A camera on a robot car tilts by hand and stays where it is put. Two short shafts on one line, left and right, join it to fixed upright ears. Design the shaft; 4,000 a year.

Distances run outward from the camera's middle, along the tilt axis:
- The camera's front face lies 1 mm behind the axis and ends at 18.5 mm. It has M2 threads at 11.7 and 16.5 mm. The lens leaves room from 9 mm outward.
- The ear is 1 mm thick, from 25 to 26 mm, with a 3.3 mm hole.
- A 0.5 mm nylon washer lies on the ear's inner side. Outside come a keyed washer 0.8 mm thick, a wave washer of 0.6 and an M3 locknut 4 mm high.

The friction is about 0.1 N m, and tilting must not turn the nut. If someone lifts the car by the camera, one shaft may take 35 N.

The shaft has to be flat at the camera and round at the ear, so I turn it from 42CrMo4 bar and mill the flats.

The inner 10.5 mm is a leaf 2 mm thick, with two 2.2 mm holes for the camera's screws. It lies flat on the camera's face and ends 1 mm beyond the camera's side, where the 5 mm round bar begins. A 35 N pull at the ear bends the leaf most at its outer screw hole: 35 x 9 = 315 N mm on 1.7 mm³, or about 185 MPa, which this steel carries.

A collar 7 mm across backs the nylon washer and gives the friction its area. Beyond it the pivot is 3 mm thick and 7.5 mm long, enough for the whole row and the locknut. The ear bears on plain metal, since the thread starts at its outer face.

A flat 0.9 mm from the axis runs along the pivot's outer 6.3 mm. The keyed washer sits on it and turns with the shaft, so the rubbing never reaches the nut.

The model, in FreeCAD:

```python
"""Hinge shaft. Z outward from the tip of the leaf, whose flats face X."""

import FreeCAD as App
import Part
from FreeCAD import Vector

M2, M25, M3, M4 = 2, 2.5, 3, 4
CLEAR = {M2: 2.2, M25: 2.7, M3: 3.4, M4: 4.3}
WASHER_T = 0.5
BREAK = 0.3
EAR_Y = 25
LEAF_Y, LEAF_L, LEAF_D, LEAF_T, LEAF_HOLES = 9, 10.5, 5, 2, (2.7, 7.5)
COLLAR_D = 7
COLLAR_L = 1.5
PIVOT_L = 7.5
KEY_FLAT = 0.9
KEY_L = 6.3
COLLAR_END = EAR_Y - WASHER_T - LEAF_Y
SIDES = (1, -1)  # the leaf's two flats, toward +X and -X


def turned(*profile):
    """A solid of revolution about Z from (radius, z) corners."""
    points = [Vector(radius, 0, z) for radius, z in profile]
    face = Part.Face(Part.makePolygon(points + points[:1]))
    return face.revolve(Vector(0, 0, 0), Vector(0, 0, 1), 360)


def brick(x, y, z):
    """A box between (from, to) in each direction."""
    return Part.makeBox(x[1] - x[0], y[1] - y[0], z[1] - z[0], Vector(x[0], y[0], z[0]))


def about(middle, size):
    return middle - size / 2, middle + size / 2


r, collar, end = LEAF_D / 2, COLLAR_END - COLLAR_L, COLLAR_END + PIVOT_L
shaft = turned((0, 0), (r - BREAK, 0), (r, BREAK), (r, collar), (COLLAR_D / 2, collar), (COLLAR_D / 2, COLLAR_END), (M3 / 2, COLLAR_END), (M3 / 2, end - 0.4), (M3 / 2 - 0.4, end), (0, end))
for s in SIDES:
    shaft = shaft.cut(brick(about(s * (LEAF_T / 2 + r), LEAF_D), about(0, LEAF_D), (0, LEAF_L)))
for z in LEAF_HOLES:
    shaft = shaft.cut(Part.makeCylinder(CLEAR[M2] / 2, 2 * r, Vector(-r, 0, z), Vector(1, 0, 0)))
shaft = shaft.cut(brick((KEY_FLAT, r), about(0, LEAF_D), (end - KEY_L, end)))

result = shaft
Part.show(result)
```
